This is the pressure tube of a pneumatic cylinder, in which a piston with lip seals runs in a 32 H11 bore at up to 800 mm/s and 12 bar, with proof at 18 bar. From each end face, a cap's 31.92 mm spigot enters 8 mm, with an O-ring 2.3 to 4.9 mm in, and four M6 screws on a 32.5 mm square enter 14.5 mm; the caps, 45 mm square, stand 144 mm apart and are pushed off with 1,244 N at proof. Three sides need pairs of T-slots for magnetic switches, 13.2 mm apart, with floors 17.5 mm from the axis, 5.2 mm mouths, 6.6 mm inside and 4.5 mm deep; the seal lips measure 32.6 mm free, the hall is damp, and 10,000 are needed a year.

Everything the barrel needs along its length is constant, so one extruded section carries the bore, six slots and four screw holes. 6063-T6 extrudes well into such a section and doesn't disturb magnetic switches. The volume pays for the die. The profile comes with its bore sized and anodised against wear, and only the ends are machined.

The section is 44 mm square, inside the caps' outline. The thinnest wall round the pressurised bore, at a slot's inner corner, is 1.9 mm, so 18 bar gives 1.8 × 16 / 1.9 = 15 MPa. Two hollows under the plain fourth side save metal and leave 2 mm walls, or 1.8 mm at the chamfers beside the screw lugs.

The screw holes are extruded at 5 mm, M6 core size, and tapped 17 mm deep for the 14.5 mm of screw. Each bore mouth opens at 20° over 2 mm to 33.5 mm, so a 32.6 mm lip enters without being cut. The cone ends before the cap's O-ring, which seals on the straight bore.

The part in build123d (millimetres):

```python
"""Barrel: z runs along the bore from mid-length, so the end faces lie at z = -72 and 72; y points to the plain side."""

from math import radians, tan
from build123d import *

BORE = 32
STROKE = 100
BODY_L = 94 + STROKE
SCREW_SQUARE = 32.5
EDGE = 0.3
SEAL_SLOPE, SEAL_LEAD_L = tan(radians(20)), 2  # both mouths of the bore open at this slope, for the seals to enter
SLOT_PITCH, SLOT_MOUTH, SLOT_W, SLOT_LIP, SLOT_FLOOR = 13.2, 5.2, 6.6, 1.1, 17.5
SLOTTED_SIDES = dict(radius=0, count=3, start_angle=180, angular_range=270)
CAP_L = 25
BARREL_W = 44
BARREL_L = BODY_L - 2 * CAP_L
FACE_W, FACE_CHAMFER, PROFILE_R = 26, 2, 0.3  # flat between the round corner lugs
VOID_FROM, VOID_TO, VOID_WALL, VOID_R = 5.5, 11, 2, 1  # hollows under the top face
BARREL_TAP_DEPTH = 17
SCREW_D, SCREW_PITCH = 6, 1
SCREW_CORE_D = SCREW_D - SCREW_PITCH


def half_section(points):
    """A face of (radius, z) corners, to be revolved about z."""
    with BuildSketch(Plane.XZ) as section:
        with BuildLine():
            Polyline(*points, close=True)
        make_face()
    return section.sketch


def seal_lead(d, z, length):
    """The half section of a cone that opens a bore of that diameter toward its mouth at z."""
    return half_section([(0, z), (d / 2 + length * SEAL_SLOPE, z), (d / 2, z - length), (0, z - length)])


def barrel_profile(bore):
    """The extruded section: four screw lugs, six sensor slots and a plain top."""
    half = BARREL_W / 2
    with BuildSketch() as profile:
        Rectangle(BARREL_W, FACE_W)
        Rectangle(FACE_W, BARREL_W)
        chamfer(profile.vertices().group_by(SortBy.DISTANCE)[-1], FACE_CHAMFER)
        with GridLocations(SCREW_SQUARE, SCREW_SQUARE, 2, 2):
            Circle(half - SCREW_SQUARE / 2)
        with PolarLocations(**SLOTTED_SIDES):
            with Locations((SLOT_FLOOR, SLOT_PITCH / 2), (SLOT_FLOOR, -SLOT_PITCH / 2)):
                Rectangle(half - SLOT_FLOOR - SLOT_LIP, SLOT_W, align=(Align.MIN, Align.CENTER), mode=Mode.SUBTRACT)
                Rectangle(half, SLOT_MOUTH, align=(Align.MIN, Align.CENTER), mode=Mode.SUBTRACT)
        fillet(profile.vertices(), PROFILE_R)
        with BuildSketch(mode=Mode.SUBTRACT) as voids:
            with Locations((VOID_FROM, 0), (-VOID_TO, 0)):
                Rectangle(VOID_TO - VOID_FROM, half - VOID_WALL, align=Align.MIN)
            Circle(BORE / 2 + VOID_WALL, mode=Mode.SUBTRACT)
            fillet(voids.vertices(), VOID_R)
        Circle(bore / 2, mode=Mode.SUBTRACT)
        with GridLocations(SCREW_SQUARE, SCREW_SQUARE, 2, 2):
            Circle(SCREW_CORE_D / 2, mode=Mode.SUBTRACT)
    return profile.sketch


end = BARREL_L / 2
with BuildPart() as barrel:
    extrude(barrel_profile(BORE), end)
    revolve(seal_lead(BORE, end, SEAL_LEAD_L), Axis.Z, mode=Mode.SUBTRACT)
    with Locations((0, 0, end)), GridLocations(SCREW_SQUARE, SCREW_SQUARE, 2, 2):
        CounterSinkHole(SCREW_D / 2, SCREW_D / 2 + EDGE, BARREL_TAP_DEPTH, 90)
    mirror(about=Plane.XY)

result = barrel.part
```
